The battery cell of a floor robot is changed from below. Your part closes its bay, flush with the underside, and holds the cell up.

Heights are from the underside, lengths from the bay's middle. The bay is 19.8 mm wide and 72 mm long, with a nook toward the robot's left at the front end, 15.1 mm wide and 16 mm long, for the plug. Its roof is at 21 mm. Between roof and hatch go the cell, 18.4 mm in diameter, 67 mm long and 34 g, lying lengthwise with its rear end 34.1 mm from the middle, and a foam pad of 2 mm that should be squeezed by about a third.

At the front, the 1.3 mm floor plate has a notch 14.6 mm wide, ending 37.6 mm from the middle, with 2.3 mm of room above the plate. At the rear, 41 mm from the middle, a 2.3 mm tapping screw goes up into a land at 3.5 mm; the recess there is 16.6 mm wide up to 38.6 mm from the middle, then narrows to a rounded end at 45.5 mm. One screw only. 200,000 a year.

One screw at the rear means that the front must hook in. A tab, 14 mm wide, passes through the notch and reaches 1.8 mm over the floor plate; the hatch is tipped in and swung shut.

The plate is 1.3 mm thick. Cell and plate then leave 21 - 18.4 - 1.3 = 1.3 mm for the pad, which is squeezed by 35 % and keeps the cell from rattling.

So thin a plate, held only at its ends, would sag under the cell. Two rails, 16 mm apart outside, rise 2.2 mm above it. They fit under the curve of the cell and cost no height. They run on round the screw, so the stiffness doesn't stop at the bay's end.

There the hatch steps up to the land at 3.5 mm. The screw's head sits in a pocket and stays 0.4 mm inside the underside. A gap of 0.3 mm all round lets the hatch drop in. It is moulded in ABS, without slides.

CAD program (CadQuery, mm):

```python
"""Cell hatch. A plate with two rails beside the cell, which run on round the screw's pocket.

Drawn where it sits in the robot: the underside is at z = 6, the bay's middle at x = 84.5, y = -2, and +y is forward.
"""

import cadquery as cq

THIN = 1.2
DRAFT = 1.0
CLEAR = 2.6
FLOOR = 6
DECK = FLOOR + 1.3
CELL_X = 84.5
CELL_Y = -2
BAY_W = 19.8
BAY_L = 72
HATCH_T = 1.3
HATCH_SEAT = 9.5
HATCH_RAILS = 16
TAB_W = 14
NOOK_X = 67.5
NOOK_Y = 26
NOOK_W = 16
HATCH_SCREW = (CELL_X, CELL_Y - BAY_L / 2 - 5)


def bay_plate(z, height, more=0.0):
    """The cell's bay, with the nook for its plug."""
    left, right = CELL_X - BAY_W / 2 - more, CELL_X + BAY_W / 2 + more
    rear, front = CELL_Y - BAY_L / 2 - more, CELL_Y + BAY_L / 2 + more
    nook_x, nook_y, r = NOOK_X - NOOK_W / 2 - more, NOOK_Y - NOOK_W / 2 - more, 2 + more
    return (
        cq.Workplane("XY", origin=(0, 0, z))
        .polyline([(left, rear), (right, rear), (right, front), (nook_x, front), (nook_x, nook_y), (left, nook_y)])
        .close()
        .extrude(height)
        .edges("|Z and (<X or >X or <Y)")
        .fillet(r)
        .edges(cq.selectors.NearestToPointSelector((left, nook_y, z + height / 2)))
        .fillet(2.5 - more)
    )


def hatch_ear(front, more=0.0):
    """The hatch's screw end, as wide as its rails, which run on to front."""
    half, rear, tip = HATCH_RAILS / 2 + more, CELL_Y - BAY_L / 2 - 2.5 - more / 3, HATCH_SCREW[1] - 4.2 - more
    side = [(half, front), (half, rear), (4.2 + 0.6 * more, tip)]
    corners = [(CELL_X - x, y) for x, y in side] + [(CELL_X + x, y) for x, y in side[::-1]]
    return cq.Sketch().polygon([*corners, corners[0]]).vertices("<Y").fillet(3.5 + more).reset()


front, rear, top = CELL_Y + BAY_L / 2, CELL_Y - BAY_L / 2, FLOOR + HATCH_T

plate = bay_plate(FLOOR, HATCH_T, -0.3)
rails = (
    cq.Workplane("XY", origin=(0, 0, FLOOR))
    .placeSketch(hatch_ear(front - 3))
    .extrude(HATCH_SEAT - FLOOR, taper=DRAFT)
)
channel = (
    cq.Workplane("XY", origin=(CELL_X, CELL_Y + THIN + 0.1, HATCH_SEAT))
    .rect(HATCH_RAILS - 2 * THIN - 0.1, BAY_L)
    .extrude(top - HATCH_SEAT, taper=DRAFT)
)
pocket = (
    cq.Workplane("XY", origin=(0, 0, FLOOR))
    .placeSketch(hatch_ear(rear + 0.1, -THIN))
    .extrude(HATCH_SEAT - THIN - FLOOR, taper=DRAFT)
)
screw = cq.Workplane("XY", origin=(*HATCH_SCREW, FLOOR)).circle(CLEAR / 2).extrude(HATCH_SEAT - FLOOR)
tab = (
    cq.Workplane("YZ", origin=(CELL_X - TAB_W / 2, 0, 0))
    .polyline([
        (front - 1.6, FLOOR + 0.2),
        (front + 0.9, FLOOR + 0.2),
        (front + 0.9, DECK + 0.05),
        (front + 3.4, DECK + 0.05),
        (front + 3.4, DECK + 1.1),
        (front + 2.4, DECK + 1.8),
        (front - 0.5, DECK + 1.8),
    ])
    .close()
    .extrude(TAB_W)
)

result = plate.union(rails).cut(channel).cut(pocket).cut(screw).union(tab)
```
